Background: a hand valve must unbolt from the welded branch pipe of a coolant manifold. This part is the pipe's half of that joint. The datum is the joint face.

1. The valve's face is 64 mm across, with four M5 holes tapped 13 mm deep on a 55 mm circle, at 45° to the vertical.
2. The valve carries the seal, a 28 × 2 mm O-ring in a groove from 26.6 to 32 mm diameter. Its bore is 24 mm.
3. The pipe is a 316L weld elbow, 33.7 mm outside with 2.6 mm wall, ending 49 mm behind the datum.
4. The screws go in from the pipe side, and must come out with the pipe in place.
5. Bending moment 38 N·m at the pipe's end; coolant at 10 bar, no yielding at 30 bar.
6. Quantity: 3,000 a year.

The valve brings the O-ring, so my face is plain and closes metal to metal. The flange is 64 mm across and 12 mm thick. An M5 × 20 screw through it reaches 8 mm into the valve.

Behind the flange 37 mm remains to the weld. A screw is 25 mm long with its head, so it can be drawn out straight and taken away sideways. The neck stays at the pipe's 33.7 mm, flaring by only 2 mm a side at the flange, which keeps it clear of the screw heads.

The bore starts at the elbow's 28.5 mm and narrows to the valve's 24 mm over 12 mm, so there is no step in the stream. At the weld, 38 N·m on a 33.7 × 2.6 mm section is 21 MPa.

It is turned in 316 from both sides, and the 5.5 mm holes are drilled in a jig.

The part in FreeCAD (millimetres):

```python
"""Inlet flange. z = 0 is the centre of the valve's ball: the joint face lies at z = -33, and the pipe beyond it toward -z."""

import math

import FreeCAD as App
import Part
from FreeCAD import Vector

PIPE_D = 33.7
BEND_R = 38
BRANCH_WALL = 2.6  # the branch carries the valve and all that hangs beyond it
BRANCH_BORE = PIPE_D - 2 * BRANCH_WALL
ISOLATION_AT = 120
PORT = 24
BODY_D = 64
ISOLATION_FACE = -33
FLANGE_T, SCREW_CIRCLE = 12, 55  # four M5 screws hold the valve to this flange
M5_CLEAR = 5.5


def section(*points):
    """Half the section of a round piece, from (diameter, z) corners."""
    corners = [Vector(d / 2, 0, z) for d, z in points]
    return Part.Face(Part.makePolygon(corners + corners[:1]))


INLET_END, INLET_BACK = BEND_R - ISOLATION_AT, ISOLATION_FACE - FLANGE_T
INLET_OUTSIDE = [(PIPE_D, INLET_END), (PIPE_D, INLET_BACK - 2), (PIPE_D + 4, INLET_BACK), (BODY_D - 1, INLET_BACK), (BODY_D, INLET_BACK + 0.5), (BODY_D, ISOLATION_FACE)]
INLET_MOUTH = [(BRANCH_BORE, INLET_END), (PORT, INLET_END + 12)]

flange = section(*INLET_OUTSIDE[::-1], *INLET_MOUTH, (PORT, ISOLATION_FACE)).revolve(Vector(0, 0, 0), Vector(0, 0, 1), 360)

holes = []
for angle in (45, 135, 225, 315):
    a = math.radians(angle)
    foot = Vector(SCREW_CIRCLE / 2 * math.cos(a), SCREW_CIRCLE / 2 * math.sin(a), INLET_BACK - 1)
    holes.append(Part.makeCylinder(M5_CLEAR / 2, FLANGE_T + 2, foot))
flange = flange.cut(holes)

result = flange
Part.show(result)
```
